- A jack's hollow ram carries an extension screw, which the user winds out by hand to take up empty height. This part holds the screw in the ram.
- Datum: the ram's upper end face.
- Ram: 43.87 mm outside, bored 36 mm for 34 mm down. Its end face is 42.5 mm across. With the ram down, this end stands inside a 44 mm guide.
- Screw: Tr 30 x 6, under a 43.5 mm head; its full thread ends 88 mm below the head. It must wind out 60 mm, until a cross pin, 32 mm long and with its upper side 94 mm below the head, meets this part from below.
- Load: 118 kN downward, through the thread, or straight from the head when the screw is fully in.
- The part must not turn or lift out when the screw is wound against its stop.
- Greased monthly; 3,000 a year.

A plain plug would hang on its press fit alone, so I give the nut a rim that sits on the ram's end. The rim is 43 mm across, to pass the 44 mm guide, and 5 mm thick. The body is 36.05 mm, pressed into the 36 mm bore with 0.05 mm of grip, which keeps it from turning and lifting.

The stop sets the length: 94 - 60 = 34 mm in all. The upper mouth is countersunk 4 mm deep, to lead the screw in. The same at the lower mouth would open it to 32 mm across, which is the pin's whole length, and only the pin's tips would wedge in the rim. So the lower countersink is 1 mm deep and 26 mm across, which leaves 3 mm of underside for each end of the pin. The thread runs out through that face and can take all but 0.5 mm from one end; the other end then keeps its 3 mm, and stops the screw alone. With the screw fully out, 4 turns of thread below the countersunk mouth carry the load: 118 kN / (4 x π x 27 mm x 3 mm) = 116 MPa on the flanks.

The thin place is the body just below the rim, where 2.5 mm is left outside the thread. If the press fit carried nothing, it would see 118 kN / 266 mm² = 444 MPa of tension. S355 would yield there, so the nut is turned from quenched and tempered 42CrMo4. Press seat, shoulder and thread are cut in one chucking, so the screw runs true to the ram. Phosphating helps to hold the grease.

The part in build123d (millimetres):

```python
"""Ram nut. Carries the extension screw; its rim bears on the ram's end"""

from math import ceil, radians, tan
from build123d import *

LEAD_IN = 0.5
SCREW_D = 30
SCREW_PITCH = 6
SCREW_ANGLE, SCREW_ROOT_W, CREST_PLAY = 30, 2, 0.5
RAM_NUT_D, RAM_NUT_L, RAM_NUT_RIM_D, RAM_NUT_RIM_T, RAM_NUT_GRIP = 36, 34, 43, 5, 0.05  # pressed into the ram
RAM_NUT_BORE = SCREW_D - SCREW_PITCH
RAM_NUT_ROOT = SCREW_D + 2 * CREST_PLAY
RAM_NUT_SINK = (RAM_NUT_ROOT - RAM_NUT_BORE) / 2 + LEAD_IN
RAM_NUT_STOP_SINK = 1  # at the lower mouth; no more, since the stop pin bears on what is left
HANGING = (Align.CENTER, Align.CENTER, Align.MAX)


def end_edges(builder):
    """The lowest and the highest rim of a round piece."""
    rims = builder.edges().filter_by(GeomType.CIRCLE).sort_by(Axis.Z)
    return [rims[0], rims[-1]]


def thread_groove(root, crest):
    """One turn of the trapezoidal thread's groove, from its root diameter to past its crests; it starts on +x at z = 0."""
    depth = 1.2 * (crest - root) / 2
    mouth = SCREW_ROOT_W / 2 + abs(depth) * tan(radians(SCREW_ANGLE / 2))
    with BuildPart() as groove:
        with BuildLine():
            Helix(SCREW_PITCH, SCREW_PITCH, root / 2)
        with BuildSketch(Plane.XZ):
            Polygon((root / 2, -SCREW_ROOT_W / 2), (root / 2 + depth, -mouth), (root / 2 + depth, mouth), (root / 2, SCREW_ROOT_W / 2), align=None)
        sweep(is_frenet=True)
    return groove.part


def ram_nut_blank():
    """Origin on top."""
    with BuildPart() as blank:
        Cylinder(RAM_NUT_RIM_D / 2, RAM_NUT_RIM_T, align=HANGING)
        Cylinder((RAM_NUT_D + RAM_NUT_GRIP) / 2, RAM_NUT_L, align=HANGING)
        chamfer(end_edges(blank), LEAD_IN)
        Hole(RAM_NUT_BORE / 2)
        for z, sink in ((0, RAM_NUT_SINK), (-RAM_NUT_L, RAM_NUT_STOP_SINK)):
            chamfer(blank.edges().filter_by(GeomType.CIRCLE).sort_by_distance((0, 0, z))[0], sink)
    return blank.part


groove = thread_groove(RAM_NUT_ROOT, RAM_NUT_BORE)
with BuildPart() as nut:
    add(ram_nut_blank())
    for turn in range(ceil(RAM_NUT_L / SCREW_PITCH) + 1):
        with Locations((0, 0, -turn * SCREW_PITCH)):
            add(groove, rotation=(0, 0, 180), mode=Mode.SUBTRACT)  # turned, so that none starts or ends on the lower face

result = nut.part
```
